A rover's sealed body needs its front end closed. The wall stands on the floor between side plates of 5052 aluminium, 230 mm apart, and a frame lies across its top, 154 mm above the floor; all of them are welded together. From outside, four M4 screws pull a front shield against it, at 96.5 mm above the floor and 50 mm either side of the middle, and at 138.5 mm and 96 mm either side. The body warms and cools, so the wall also carries a membrane vent with an M12 thread and an 18 mm hexagon head. A cover 40 mm ahead shelters the heights from 73 to 146 mm from spray. The shield is light, but it gets taken off for repairs. Forty a year, hosed down after use.

Nothing heavy hangs here, so 2 mm sheet is enough. It is 5052, like the parts that it is welded to, and laser-cut as a plain rectangle of 230 x 154 mm with no bends.

Two millimetres is too thin for a good M4 thread that is used again and again. The four shield screws therefore go into steel clinch nuts in 6.35 mm holes. The nuts have closed ends, so water that creeps along a screw stops there.

The vent's place is mine to choose. I put its 12.2 mm hole on the centreline, 126.5 mm above the floor. That is well inside the sheltered band, high enough to stay out of water standing behind the cover, and far from all four nuts, so a spanner reaches its lock nut.

The model, in build123d:

```python
"""Front wall. Flat: x across the body from its middle, y up. The floor is at y = -162.5."""

from build123d import *

DECK_T = 2.5
GASKET_T = 2
FRAME_T = 4
TUB_Y = 119
SIDE_T = 4
FLOOR_T = 2.5
TUB_FLOOR = -165
END_T = 2
BULKHEAD_SCREWS = [(s * y, z) for y, z in ((96, -24), (50, -66)) for s in (-1, 1)]
BREATHER_AT = (0, -36)
BREATHER_D = 12
FLAT = (Align.CENTER, Align.CENTER, Align.MIN)
TUB_TOP = -DECK_T - GASKET_T - FRAME_T
TUB_IN, FLOOR = TUB_Y - SIDE_T, TUB_FLOOR + FLOOR_T


def both_sides(half):
    """An outline from the corners of its half at +x."""
    return [*half, *[(-p[0], *p[1:]) for p in half[::-1]]]


def outline(corners):
    """A sketch from corners (x, y) or (x, y, radius)."""
    with BuildSketch() as sketch:
        Polygon(*[p[:2] for p in corners], align=None)
        for x, y, radius in (p for p in corners if len(p) > 2 and p[2]):
            fillet(sketch.vertices().sort_by_distance((x, y, 0))[0], radius)
    return sketch.sketch


def rods(places, diameter, z0, z1, plane=Plane.XY, mode=Mode.ADD):
    with Locations(*[plane.location * Pos(x, y, min(z0, z1)) for x, y in places]):
        Cylinder(diameter / 2, abs(z1 - z0), align=FLAT, mode=mode)


def holes(places, diameter, z0, z1, plane=Plane.XY):
    rods(places, diameter, z0, z1, plane, Mode.SUBTRACT)


def plate(corners, thickness, *drilled):
    """A flat piece; drilled: places and their diameter."""
    with BuildPart() as part:
        extrude(outline(corners), thickness, dir=(0, 0, 1))
        for places, diameter in drilled:
            holes(places, diameter, 0, thickness)
    return part.part


CLINCH_HOLE = 6.35

result = plate(both_sides([(TUB_IN, TUB_TOP), (TUB_IN, FLOOR)]), END_T, (BULKHEAD_SCREWS, CLINCH_HOLE), ([BREATHER_AT], BREATHER_D + 0.2))
```
